Covers, brackets and tanks on a tracked carrier are held by M8 screws that enter thin steel walls. Each place needs an anchor with a proper thread.

- Walls: steel tube 4 mm thick, and steel sheet 2 to 3 mm thick on oil and petrol tanks. Four of the anchors lie along the inside of a 2 mm sheet hood instead.
- Only the outside can be reached once the tube or tank is closed.
- On the tanks the anchor's face stands up to 6 mm proud of the wall, as a seat.
- Screws enter 9 to 14 mm beyond that face and are tightened to 25 N m, about 16 kN of pull.
- No oil or petrol may pass through the thread.
- 40 mm is free behind the face.
- Vibration, mud and washing.
- 28 on each machine, 1,680 a year.

A nut behind the wall can't be reached, and a through thread would leak. So this is a blind boss, set into a hole and welded round from outside; in the hood it is welded along its side. S235 welds to the walls without preheat. At 1,680 a year it is drilled, tapped and parted from 18 mm bar in one clamping.

- The M8 thread is 15 deep, one more than the longest screw enters. The drill runs on to 17.5, for the tap's lead.
- At 22 long, 4.5 of solid floor remains at the hole's edge. The drill's 118 degree point, which the program doesn't draw, goes 2 deeper and leaves 2.5 in the middle. That still holds back oil and petrol, as the tanks' own walls of 2 to 3 do.
- With 9 mm of engagement, 16 kN shears the thread at about 80 MPa, which S235 bears.
- The 18 diameter leaves 5 of wall round the thread, so the weld's heat has metal to spread into.
- A 1.5 chamfer at the face makes the weld groove where the boss sits flush in a tube, so the bead can be dressed level.

CAD program (FreeCAD, mm):

```python
"""Threaded boss. z = 0 is the face that the screw enters. In a tube, the weld fills its chamfer and is dressed flush."""

import FreeCAD as App
import Part
from FreeCAD import Vector

TAP_DRILL = {6: 5, 8: 6.8, 10: 8.5, 12: 10.2}
NUT_BOSS_D, NUT_BOSS_L, NUT_BOSS_TAP, NUT_BOSS_DRILL, NUT_BOSS_CHAMFER = 18, 22, 15, 17.5, 1.5  # blind M8 boss, welded into tube and tank walls


def half_section(points):
    """The section of a round piece, as (radius, z), to be revolved about z."""
    corners = [Vector(x, 0, z) for x, z in points]
    return Part.Face(Part.makePolygon(corners + corners[:1]))


r, core = NUT_BOSS_D / 2, TAP_DRILL[8] / 2
section = half_section([(0, -NUT_BOSS_L), (r, -NUT_BOSS_L), (r, -NUT_BOSS_CHAMFER), (r - NUT_BOSS_CHAMFER, 0), (8 / 2, 0), (8 / 2, -NUT_BOSS_TAP), (core, -NUT_BOSS_TAP), (core, -NUT_BOSS_DRILL), (0, -NUT_BOSS_DRILL)])
boss = section.revolve(Vector(0, 0, 0), Vector(0, 0, 1), 360)

result = boss
Part.show(result)
```
